A turning spindle needs one reference position per turn, read by a fixed slotted optical switch. Your part interrupts the light.

It sits on the 15 mm spindle, clamped by a lock nut between a 23 mm collar above and a 21 mm tab washer below. The spindle has a keyway 4 mm wide and 1.5 mm deep. The interrupting end must point directly away from the keyway.

From the spindle's axis, the switch's mouth begins at 16.7 mm and the floor of its slot is at 24.4 mm. The light needs the part at least 5 mm inside the mouth. The slot is 3.2 mm wide, and its middle lies 0.5 mm below the collar's face. Nothing else may enter the switch. Speed is 60 rpm at most, with no load but the clamping. 200 per year.

A flat piece 1 mm thick puts its middle 0.5 mm below the collar, exactly in the middle of the slot, with 1.1 mm free on each side. So the flag needs no bend, and I laser-cut it from 304 sheet, which stays flat under the nut and needs no coating.

A 26 mm disc covers both clamping faces and stays 3.7 mm short of the switch. One finger, 4 mm wide, reaches out to 22.5 mm. That is 5.8 mm inside the mouth and 1.9 mm short of the slot's floor.

The 15.2 mm bore has a tongue 3.8 mm wide that enters the keyway, opposite the finger. The flag can therefore only go on at the right angle, and clamping does not have to hold it there.

The model, in build123d:

```python
"""Home flag."""

from build123d import *

SPINDLE_BEARING = (15, 28, 7, 19.2)
FLAG_T = 1
FLAG_DISC = 26
FLAG_REACH = 22.5
FLAG_W = 4
KEYWAY = (4, 1.5, 8.5)  # width, depth, length to the end radius's centre


def keyed_bore():
    with BuildSketch(mode=Mode.PRIVATE) as hole:
        Circle(SPINDLE_BEARING[0] / 2 + 0.1)
        with Locations((SPINDLE_BEARING[0] / 2 - KEYWAY[1] + 0.2, 0)):
            Rectangle(3, KEYWAY[0] - 0.2, align=(Align.MIN, Align.CENTER), mode=Mode.SUBTRACT)
    return hole.sketch


with BuildPart() as flag:
    with BuildSketch():
        Circle(FLAG_DISC / 2)
        Rectangle(FLAG_REACH, FLAG_W, align=(Align.MAX, Align.CENTER))
        add(keyed_bore(), mode=Mode.SUBTRACT)
    extrude(amount=FLAG_T)

result = flag.part
```
